- Where: upright beside each battery pack in a drone's side bay. 60 a year.
- Job: hang the bay's floor from its wall and roof, and carry the latch that keeps the pack in.
- Datum: the pack's lower left corner, on the back of its face plate; x along the pack, depth inward, height up.
- Bay: floor at height -28, roof at 410, wall at depth 240, all 2 mm sheet.
- Room along x: from 570, where the pack's face ends, to 605, where the next pack's rail begins.
- Latch: a flat bar that turns on an M6 screw at x = 587, height 137.5. It must pass in front of the pack's face plate, which is 3 mm thick, with 1 mm of play.
- Load: one 38 kg pack at 2.5 g, 930 N, through the floor.
- Open to rain and dust.

The room beside a pack is only 35 mm wide, and the rib has to reach floor, roof, wall and latch within it. A flat web with a flange on each of its four edges does that, all turned the same way and 31 mm wide. They end 3 mm short of the pack's face.

It is 3 mm 5052-H32, laser-cut and bent; this alloy takes the tight bends. Three rivets each in floor and roof and four in the wall carry the load. The floor's three are the hardest worked: all 930 N hangs on them, 310 N of pull each. Shared by the wall's four alone, it is about 230 N each in shear. A 5 mm blind rivet holds over 1,000 N either way.

The front flange stands 1 mm proud of the pack's face, so a latch lying flat on it clears the plate by the play asked for. A clinch nut for the M6 screw sits in that flange, its seat reamed after bending.

The flanges stop 9 mm short of the corners, so the bends never meet. Two 140 mm holes in the web save 0.25 kg a rib.

The part in CadQuery (millimetres):

```python
"""Bay rib. It stands to the right of a pack, in the pack's frame, hangs the bay's floor on its wall, and carries the latch."""

import cadquery as cq

SOCKET_FLAT = 64
PLATE_T = 4
DECK_UNDER = -SOCKET_FLAT - PLATE_T
SHEET_T = 2
BAY_WALL = 325
BAY_TOP = DECK_UNDER
BAY_FLOOR = -508
RIVET_INSET = 13
RIVET_HOLE_D = 5.1
RIB_X, RIB_T, RIB_FLANGE, RIB_RIVETS, RIB_WALL_RIVETS, RIB_HOLE_D = 604, 3, 31, (400, 470, 540), (-110, -230, -350, -460), 140
PACK_Y = 567
PACK_Z = -480
PACK_H = 275
FACE_T = 3
LATCH_X = 587
LATCH_PLAY = 1
CLINCH = {4: (5.4, 7.9, 2), 5: (6.4, 8.7, 2), 6: (8.7, 11, 4)}  # shank, body, height
SIDES = (-1, 1)

RIB_RIVET_X, RIB_BACK = RIB_X - RIB_T - RIVET_INSET - 2, PACK_Y - BAY_WALL - SHEET_T


def slab(x0, x1, y0, y1, z0, z1):
    return cq.Workplane("XY", origin=(x0, y0, z0)).box(x1 - x0, y1 - y0, z1 - z0, centered=False)


t, low, high, front = RIB_T, BAY_FLOOR - PACK_Z, BAY_TOP - SHEET_T - PACK_Z, -FACE_T - LATCH_PLAY
y, z = (front + RIB_BACK) / 2, (low + high) / 2
x0 = RIB_X - RIB_FLANGE

web = slab(RIB_X - t, RIB_X, front + 2 * t, RIB_BACK - 2 * t, low + 2 * t, high - 2 * t)

# Front and back flanges; the inside radius is one thickness.
upright = (
    slab(x0, RIB_X, front, RIB_BACK, low + 3 * t, high - 3 * t)
    .edges("|Z and >X").fillet(2 * t)
    .cut(
        slab(x0, RIB_X - t, front + t, RIB_BACK - t, low + 3 * t, high - 3 * t)
        .edges("|Z and >X").fillet(t)
    )
)

# Bottom and top flanges
level = (
    slab(x0, RIB_X, front + 3 * t, RIB_BACK - 3 * t, low, high)
    .edges("|Y and >X").fillet(2 * t)
    .cut(
        slab(x0, RIB_X - t, front + 3 * t, RIB_BACK - 3 * t, low + t, high - t)
        .edges("|Y and >X").fillet(t)
    )
)

web_holes = (
    cq.Workplane("YZ", origin=(RIB_X - 2 * t, 0, 0))
    .pushPoints([(y, z + way * 100) for way in SIDES])
    .circle(RIB_HOLE_D / 2)
    .extrude(3 * t)
)
level_rivets = (
    cq.Workplane("XY", origin=(0, 0, low - t))
    .pushPoints([(RIB_RIVET_X, PACK_Y - rivet) for rivet in RIB_RIVETS])
    .circle(RIVET_HOLE_D / 2)
    .extrude(high - low + 2 * t)
)
wall_rivets = (
    cq.Workplane("XZ", origin=(0, RIB_BACK - t, 0))
    .pushPoints([(RIB_RIVET_X, rivet - PACK_Z) for rivet in RIB_WALL_RIVETS])
    .circle(RIVET_HOLE_D / 2)
    .extrude(2 * t, both=True)
)
latch_hole = (
    cq.Workplane("XZ", origin=(LATCH_X, front, PACK_H / 2))
    .circle(CLINCH[6][0] / 2)
    .extrude(2 * t, both=True)
)

result = (
    web.union(upright)
    .union(level)
    .cut(web_holes)
    .cut(level_rivets)
    .cut(wall_rivets)
    .cut(latch_hole)
)
```
